Inner front of a charger's sealed electronics, under a loose outer cover. Datum: wall plane z 0, housing centre.

- Tub: six towers at x ±105, y 0 and ±80, tops z 72.5, 3.5 mm screws. Tongue on a 194 square, R10, top z 70.5; foam 4 wide and 3 high lies between.
- Socket, centred at (42, -6) and turned 12° anticlockwise: passes through, 56.8 across, flat 21.4 above centre. Four bosses at (±25, ±21) from its centre, tops z 96.5, 2.9 mm screws. They pass on part of the plug's 20 N·m. Behind the lid, the socket's flange at z 94.5 carries a foam ring, 4 wide and 3 high, which runs round the opening and these screws and seals against the lid's inner face.
- Reader board, centre (-50, 40): front face z 94.1; 2.9 mm screws at (±22, 21) and (22, -21) from there. Its lamps must shine through.
- Vent: 6 mm hole in a 2.5 mm wall at (55, -72).
- Cover: slots 16.6 x 3.1 at the top, x ±75, z 72.3 to 75.4; 3.5 mm screw from below at z 77. Inside 224 x 226.
- IP54, -30 to +50 °C; 40,000 a year.

The lamps must shine through and the card reader needs a non-metal front, so the lid is clear flame-retardant polycarbonate, injection moulded.

It is a cup with 2.5 mm walls. The top lies at z 99, so its inner face meets the socket's bosses at 96.5. Screwed to socket and tub, the cup braces the socket against the plug's leverage.

Over the reader a dome rises to z 105. Under the flat top only 2.4 mm would remain in front of the board, and the bosses for its screws need pilots 8.6 mm deep.

The foam lies in a groove between two ribs. The outer one is 4 mm deep and reaches past the tongue's top, so water drips off outside the joint.

Everything for the cover sits on the flange. Two tongues, 16 mm wide, enter its slots and their shoulders carry it. The ears round the tub screws centre it, and a block at the bottom takes its screw.

The model, in CadQuery:

```python
"""Lid."""

import math
import cadquery as cq

HEIGHT = 232
T = 2.5
RIB = 1.6
DRAFT, RIB_DRAFT = 1, 0.5
PILOT = 2.8
CLEAR = 3.8
SMALL_PILOT, SMALL_CLEAR, SMALL_DEPTH, BOSS_D = 2.3, 3.2, 8.6, 6.2  # for 2.9 screws
GROOVE_W = 4
GASKET_H = 3
SEAM_Z = 66
SEAL_W, SEAL_R, FLANGE_Z, LID_Z = 194, 10, 72.5, 99
DOME_SIZE, DOME_AT, DOME_Z = (76, 100), (-50, 28), 105  # over the card reader
LID_SCREWS = [(x, y) for x in (-105, 105) for y in (-80, 0, 80)]
EAR_W = 13.4
HOOKS = (-75, 75)
HOOK_W = 16
COVER_SCREW_Z = 77
VENT_AT = (55, -72)
VENT_D = 12
COVER_DRAFT = 2.5
SOCKET_AT = (42, -6)
TILT = 12
WELL_D = 51.8
WELL_FLAT = 18.9
SOCKET_SCREWS = [(x, y) for x in (-25, 25) for y in (-21, 21)]  # from the socket's centre, and turned with it
BOARD_T = 1.6
READER_AT = (-50, 40)
READER_Z = 92.5
READER_SCREWS = [(-22, 21), (22, 21), (22, -21)]


def slab(w, h, r, z0, z1, at=(0, 0), angle=DRAFT):
    """A drafted, round-cornered block: true to size at z0, narrower toward z1."""
    profile = cq.Sketch().rect(w, h).vertices().fillet(r)
    return cq.Workplane("XY", origin=(*at, z0)).placeSketch(profile).extrude(z1 - z0, taper=angle)


def seal_slab(by, z0, z1, angle=DRAFT):
    """A block whose edge lies so far outside the seal line."""
    return slab(SEAL_W + 2 * by, SEAL_W + 2 * by, SEAL_R + by, z0, z1, angle=angle)


def cover_edge(z):
    """Half the cover's height, so far from the wall."""
    return HEIGHT / 2 - (z - SEAM_Z) * math.tan(math.radians(COVER_DRAFT))


def lid_form(inset):
    """The lid's cup and dome, or what lies so far inside them."""
    cup = seal_slab(-GROOVE_W / 2 - inset, FLANGE_Z, LID_Z - inset)
    cup = cup.faces(">Z").edges().fillet(4 - inset)
    by = -inset - 0.01
    dome = slab(DOME_SIZE[0] + 2 * by, DOME_SIZE[1] + 2 * by, 6 + by, LID_Z - inset, DOME_Z - inset, DOME_AT)
    dome = dome.faces(">Z").edges().fillet(3 - inset)
    return cup.union(dome)


top = FLANGE_Z + T
lid = lid_form(0).union(seal_slab(GROOVE_W / 2 + T, FLANGE_Z, top))

for at in LID_SCREWS:  # the ears also centre the cover
    lid = lid.union(slab(EAR_W, 14, 2, FLANGE_Z, top, at))
lid = lid.copyWorkplane(cq.Workplane("XY")).pushPoints(LID_SCREWS).circle(CLEAR / 2).cutThruAll()

for x in HOOKS:  # the cover hangs on their shoulders
    lid = lid.union(slab(HOOK_W, 16, 1, FLANGE_Z, top, (x, cover_edge(top) - 8)))
    lid = lid.union(slab(HOOK_W + 8, 14, 1, FLANGE_Z, top, (x, cover_edge(top) - T - 7)))

cover_post = (
    cq.Workplane("XY", origin=(0, 10 - cover_edge(FLANGE_Z) + T, FLANGE_Z))
    .rect(7, 20)
    .extrude(COVER_SCREW_Z + 3.5 - FLANGE_Z, taper=COVER_DRAFT)
)
cover_pilot = cq.Workplane("XZ", origin=(0, -SEAL_W / 2, COVER_SCREW_Z)).circle(PILOT / 2).extrude(60)
lid = lid.union(cover_post).cut(lid_form(T)).cut(cover_pilot)

for side, skirt in ((-1, GASKET_H / 2), (1, GASKET_H + 1)):  # the gasket's groove; its outer wall sheds water
    middle = side * (GROOVE_W + RIB) / 2
    outer = seal_slab(middle + RIB / 2, FLANGE_Z, FLANGE_Z - skirt)
    inner = seal_slab(middle - RIB / 2, FLANGE_Z, FLANGE_Z - skirt, -DRAFT)
    lid = lid.union(outer.cut(inner))

# bosses for the reader's 2.9 screws
boss_top = cq.Workplane("XY", origin=(*READER_AT, READER_Z + BOARD_T))
bosses = (
    boss_top.pushPoints(READER_SCREWS)
    .circle(BOSS_D / 2)
    .extrude(DOME_Z - T - READER_Z - BOARD_T, taper=-RIB_DRAFT)
)
pilots = (
    cq.Workplane("XY", origin=(*READER_AT, READER_Z + BOARD_T))
    .pushPoints(READER_SCREWS)
    .circle(SMALL_PILOT / 2)
    .extrude(SMALL_DEPTH, taper=RIB_DRAFT)
)
lid = lid.union(bosses).cut(pilots)

# the Type 2 outline, flat up, and the socket's screws
well_r = WELL_D / 2 + T + 0.5
flat = WELL_FLAT + T + 0.5
half_flat = math.sqrt(well_r**2 - flat**2)
lid = (
    lid.copyWorkplane(cq.Workplane("XY", origin=(*SOCKET_AT, LID_Z)).transformed(rotate=(0, 0, TILT)))
    .moveTo(-half_flat, flat)
    .threePointArc((0, -well_r), (half_flat, flat))
    .close()
    .pushPoints(SOCKET_SCREWS)
    .circle((SMALL_CLEAR + 0.4) / 2)
    .cutThruAll()
)

lid = lid.copyWorkplane(cq.Workplane("XY")).pushPoints([VENT_AT]).circle(VENT_D / 4).cutThruAll()

result = lid
```
